This is the link between shoulder and elbow of a small robot arm. Distances run along it from the shoulder axis.

- It stands on a flat face at 56 mm and carries the elbow housing, whose face lies at 248 mm.
- A collar with a 40.2 mm bore surrounds it from 56 to 94 mm.
- Plugs enter both ends, 40 mm deep at the shoulder and 32 mm at the elbow. They will be made to suit the bore, which must be at least 34 mm, so that they keep some wall round the cables' way.
- 3.5 mm screws go through into the plugs at 84 and 241 mm, four at each place, at 75°, 165°, 255° and 345°.
- A 4 mm hose enters from the side at 72 mm and 180°.
- Bending: 20 Nm at the shoulder end.
- Indoors, handled during service. Yearly need: 50.

A straight round link with cables inside is a piece of tube. Aluminium 6063-T6, 40 mm outside with a 2 mm wall, slides into the collar with 0.2 mm to spare and leaves a 36 mm bore. It is sawn to 192 mm and drilled in a jig.

Strength does not decide the wall. The weakest section is at the hose hole, where 20 Nm gives about 12 MPa before the local peak at the hole's edge, far below what the alloy bears.

The eight screw holes are 3.9 mm, so the screws pass freely and bite only in the plugs. The hose hole is 11 mm for a 4 mm hose, which leaves room for the hose to come in at a slant without rubbing on the metal edge.

CAD program (CadQuery, mm):

```python
"""Upper tube."""

import math
import cadquery as cq

UPPER_D, UPPER_WALL, UPPER_FROM, UPPER_TO = 40, 2, 56, 248
UPPER_SCREWS, UPPER_SCREW_ANGLES, HOSE_EXIT = (84, 241), (75, 165, 255, 345), 72
CLEAR = {2.9: 3.2, 3: 3.4, 3.5: 3.9, 4: 4.5, 5: 5.5, 6: 6.6}


def sin(angle):
    return math.sin(math.radians(angle))


def cos(angle):
    return math.cos(math.radians(angle))


def radial(angle, r, z):
    """A place on a cylinder about z, pointing outward."""
    return cq.Plane(
        origin=(r * cos(angle), r * sin(angle), z),
        xDir=(-sin(angle), cos(angle), 0),
        normal=(cos(angle), sin(angle), 0),
    )


UPPER_HOLES = [(a, z, CLEAR[3.5]) for z in UPPER_SCREWS for a in UPPER_SCREW_ANGLES] + [(180, HOSE_EXIT, 11)]
d = UPPER_D
wall = UPPER_WALL
start = UPPER_FROM
end = UPPER_TO
holes = UPPER_HOLES

part = (
    cq.Workplane("XY")
    .workplane(offset=start)
    .circle(d / 2)
    .circle(d / 2 - wall)
    .extrude(end - start)
)
for angle, z, size in holes:
    part = part.cut(cq.Workplane(radial(angle, 1, z)).circle(size / 2).extrude(d))

result = part
```
